Bait tray of a radio-controlled boat. It tips aft about a hinge and empties over the stern.

Datum: hinge axis on the centreline; y forward, z up, in mm.
- Hinges: seats at z 3.1; M3 studs at x ±24 and ±50, y 11.
- Deck recess: floor z -24.3, but within x ±35, from y 24 to 167, a channel for the arm drops to z -44.3; rear wall y 18.2 at z -4.3; front wall y 168.2 and sides x ±73.5 at z 14.7. Walls lean inward 4° going down, but within x ±36 the front stays near y 168.
- Lifting arm: tip 9 wide on the centreline, pushes up with 22 N and slides from y 106 to 36.
- Latch: nose on the centreline, underside z 29.3, tip y 162, pivot y 183.7. Closing by hand must push it 40° to starboard, then let it spring back over the rim.
- Tipped past 110°, it lands on pads at x ±45, y -19.5, z -12.3.
- Load: 2 kg of wet bait; at least 0.8 litre level.
- 20,000 a year.

Wet bait must slide out and the tray must close its own latch, so the walls do several jobs. It is moulded in ABS, 2.2 mm thick, in a polished mould.

- Sides and front lean 4°. The rear wall leans 9°, so at 115.5° it becomes a chute of about 34°; the step between ledge and floor leans only 4°, which leaves 29.5° there. Rounded inside corners leave bait less to cling to.
- A ledge at z 3.1 sits on the hinges, with four 3.4 mm holes for the studs. Below it the floor drops to z -18.3, which brings the level volume to about 0.95 litre.
- Two ribs at x ±7, up to 7 mm deep, guide the arm's tip over most of its slide, with almost 2 mm to spare on each side, and stiffen the floor where it pushes hardest.
- A wedge on the front wall pushes the nose aside; its edge shifts 13.5 mm sideways over 32 mm of height. The front rim ends at z 29.1, just under the nose. The wedge is hollow from inside the tray, open toward the rim, with walls of 2.2 mm; solid, it would be 3.3 to 5.9 mm thick with the wall behind it, which invites a sink inside the front wall and slows the moulding. Its foot is 6.5 mm wide, as one under 4.4 mm would leave no room between two such walls; the extra width lies to port, clear of the nose. When the tray tips, the hollow opens downward, so bait can drop from it.

CAD program (CadQuery, mm):

```python
"""Hopper (the bait tray). Axes point as in the brief, but the hinge axis lies at y = 26.3, z = 154.3."""

from math import radians, tan
import cadquery as cq

SIDES = (-1, 1)  # port, starboard
WALL = 2.2  # hull, deck and hopper
RIB = 1.3
DRAFT = 1.5
PIN_DRAFT = 0.6
CORNER = WALL / 2  # radius of the inside corners where the ledge and its step meet the other walls, and in the wedge's hollow, whose front takes half of it
HINGE_X = 37
HINGE_Y = 26.3
HINGE_Z = 154.3
KNUCKLE_R = 3.1
STUD_X = 13
STUD_Y = 11
STUD_HOLE = 3.4
TRAY_HALF, TRAY_REAR, TRAY_FRONT, TRAY_R, TRAY_Z, TRAY_DRAFT, TRAY_EDGE = 72, 25, 192.5, 6, 136, 4, 4
TRAY_RIM_REAR = 187.3
TRAY_RIM_FRONT = 183.4
TRAY_REAR_LEAN = 9
LEDGE_Y = 46.5
HEEL_R, EJECTOR_Y, EJECTOR_MARK = 3, 62, (7, 0.2)
LEDGE_Z = HINGE_Z + KNUCKLE_R
RAIL_X, RAIL_Y, RAIL_H = 7, (74, 108, 160, 186), 7  # two ribs under the hopper carry the arm's push to its front wall
WEDGE_X, WEDGE_Y, WEDGE_Z = (-11, -4.5, 9), 193.6, (139, 171)  # on the hopper's front: it pushes the head's nose aside, and its foot is wide enough to be hollow


def lean(height, angle=DRAFT):
    return abs(height) * tan(radians(angle))


def slab(x, y, z0, z1, w, l, draft=PIN_DRAFT):
    """A block, w by l at z0, that narrows down toward z1."""
    plane = cq.Plane(origin=(x, y, z0), xDir=(1, 0, 0), normal=(0, 0, -1))
    return cq.Workplane(plane).rect(w, l).extrude(z0 - z1, taper=draft)


def creases(part):
    """The edges at which two faces meet at an angle."""
    faces = [(face, face.Edges()) for face in part.Faces()]
    found = []
    for edge in part.Edges():
        middle = edge.positionAt(0.5)
        pair = [face.normalAt(middle) for face, edges in faces if any(edge.isSame(e) for e in edges)]
        if pair[0].getAngle(pair[-1]) > radians(10):
            found.append(edge)
    return found


HINGE_STUDS = [(s * HINGE_X + k * STUD_X, HINGE_Y + STUD_Y) for s in SIDES for k in SIDES]


def tray_rim():
    """The plane of the hopper's rim, which falls toward the bow."""
    return cq.Plane(
        origin=(0, TRAY_REAR, TRAY_RIM_REAR),
        xDir=(1, 0, 0),
        normal=(0, TRAY_RIM_REAR - TRAY_RIM_FRONT, TRAY_FRONT - TRAY_REAR),
    )


def tray_body(inset=0):
    top, floor, ledge = TRAY_RIM_REAR + 1, TRAY_Z + inset, LEDGE_Z + inset

    def outline(z):
        flare = lean(z, TRAY_DRAFT) - lean(TRAY_RIM_FRONT, TRAY_DRAFT)
        half = TRAY_HALF - inset + flare
        rear = TRAY_REAR + inset + lean(TRAY_RIM_REAR, TRAY_REAR_LEAN) - lean(z, TRAY_REAR_LEAN)
        front = TRAY_FRONT - inset + flare
        points = [(-half, rear, z), (half, rear, z), (half, front, z), (-half, front, z)]
        return cq.Wire.makePolygon([cq.Vector(*p) for p in points], close=True)

    body = (
        cq.Workplane(obj=cq.Solid.makeLoft([outline(floor), outline(top)], True))
        .edges().filter(lambda e: e.BoundingBox().zlen > 1).fillet(TRAY_R - inset)
        .faces("<Z").edges().fillet(TRAY_EDGE - inset)
    )
    # the ledge over the hinges, and the round heel under it
    heel = LEDGE_Y + inset + lean(ledge - floor, TRAY_DRAFT)
    notch = (
        cq.Workplane("YZ", origin=(-TRAY_HALF - 1, 0, 0))
        .polyline([(0, floor - 1), (heel + 10, floor - 1), (heel, floor), (LEDGE_Y + inset, ledge), (0, ledge)])
        .close()
        .extrude(2 * (TRAY_HALF + 1))
        .edges(cq.selectors.NearestToPointSelector((0, heel, floor))).fillet(HEEL_R - inset)
        .edges(cq.selectors.NearestToPointSelector((0, LEDGE_Y + inset, ledge))).fillet(1 + inset)
    )
    body = body.cut(notch)
    if inset == WALL:
        body = body.newObject([e for e in creases(body.val()) if e.Center().z < top - 1]).fillet(CORNER)
    return body


def hopper_rail():
    """A rib under the hopper's floor, about x = 0."""
    (rear, deep_from, deep_to, front), root = RAIL_Y, TRAY_Z + 1
    return (
        cq.Workplane("YZ", origin=(-RIB, 0, 0))
        .polyline([
            (rear, root), (rear, TRAY_Z), (deep_from, TRAY_Z - RAIL_H),
            (deep_to, TRAY_Z - RAIL_H), (front, TRAY_Z - 1), (front + 0.1, root),
        ])
        .close()
        .extrude(2 * RIB)
        .intersect(slab(0, (rear + front) / 2, root, TRAY_Z - RAIL_H, RIB, front - rear + 2))
    )


def latch_wedge(inset=0):
    """The wedge as one solid; with an inset, the hollow in it, which ends above the rim."""
    (left, apex, right), (low, high), top, front = WEDGE_X, WEDGE_Z, TRAY_RIM_REAR, WEDGE_Y - inset
    outline = (
        cq.Workplane("XZ", origin=(0, front, 0))
        .polyline([
            (left, low), (apex, low), (right, high),
            (right + lean(top - high), top), (left - lean(top - low), top),
        ])
        .close()
    )
    block = slab(0, front - 10, top, low, 4 * right, 20)
    if not inset:
        return outline.extrude(6).intersect(block)
    return (
        outline.offset2D(-inset).extrude(6)
        .edges("|Y").fillet(CORNER)
        .intersect(block)
        .faces(">Y").edges().fillet(CORNER / 2)
    )


# the latch's wedge, and the ribs between which the lifter's arm slides
hopper = tray_body().union(latch_wedge())
for s in SIDES:
    hopper = hopper.union(hopper_rail().translate((s * RAIL_X, 0, 0)))
hopper = hopper.cut(tray_body(WALL)).cut(latch_wedge(WALL))

above_rim = cq.Workplane(tray_rim()).rect(2 * TRAY_FRONT, 2 * TRAY_FRONT).extrude(20)
ejector = (
    cq.Workplane("XY", origin=(0, EJECTOR_Y, TRAY_Z + 1))
    .circle(EJECTOR_MARK[0] / 2)
    .extrude(WALL + EJECTOR_MARK[1] - 1)
)
stud_holes = (
    cq.Workplane("XY", origin=(0, 0, LEDGE_Z - 1))
    .pushPoints(HINGE_STUDS)
    .circle(STUD_HOLE / 2)
    .extrude(WALL + 2)
)
hopper = hopper.cut(above_rim).union(ejector).cut(stud_holes)

result = hopper
```
